A technician reaches the robot's battery plug and fuses through an opening in the left body wall. Please design the cover for it.

The wall is 4 mm ABS, flat here. The opening is 232 mm long and 242 mm high, with 17 mm corner radii. A frame is bonded behind the wall and shows inside the opening; its clear window is 196 × 206 mm. It has four M5 threads at ±103 mm along and ±108 mm up from the opening's centre.

The cover must lie flush, so that passing carts can't catch it, and it must look like the wall. It comes off with ordinary hand tools, perhaps once a month. Expect rain and the odd knee. 100 a year.

The frame's face lies level with the wall's back, so a cover of the wall's own thickness comes out flush. I cut it from 4 mm ABS sheet in the wall's colour. Being the same plastic, it also grows and shrinks with the wall, and the gap stays even.

It measures 230 × 240 mm with 16 mm corners, which leaves 1 mm all round. All four edges rest on the frame over about 17 mm, so a knee presses the door on to the frame and not on to its screws.

The four holes are 5.5 mm for M5, 12 mm in from the edges. Screws are slower than a latch, but for a monthly job they need no depth behind the door, and nothing stands out except low heads. There is no seal: rain that gets through the gap meets the frame, and how much passes is to be tested.

The part in build123d (millimetres):

```python
"""Service door. Opens on the battery's plug, both fuses and the contactor."""

from build123d import *

SIDES = (-1, 1)
CLEAR = {3: 3.4, 4: 4.5, 5: 5.5, 6: 6.6, 8: 9, 10: 11, 12: 13.5, 16: 17.5}
WALL = 4
DOOR = (230, 240, 16)
DOOR_SCREWS = (206, 216)


def corners_of(length, width, centre=(0, 0)):
    return [(centre[0] + sx * length / 2, centre[1] + sy * width / 2) for sx in SIDES for sy in SIDES]


def holes(diameter, places):
    with Locations(*places):
        Hole(diameter / 2)


with BuildPart() as door:
    with BuildSketch():
        RectangleRounded(*DOOR)
    extrude(amount=WALL)
    holes(CLEAR[5], corners_of(*DOOR_SCREWS))

result = door.part
```
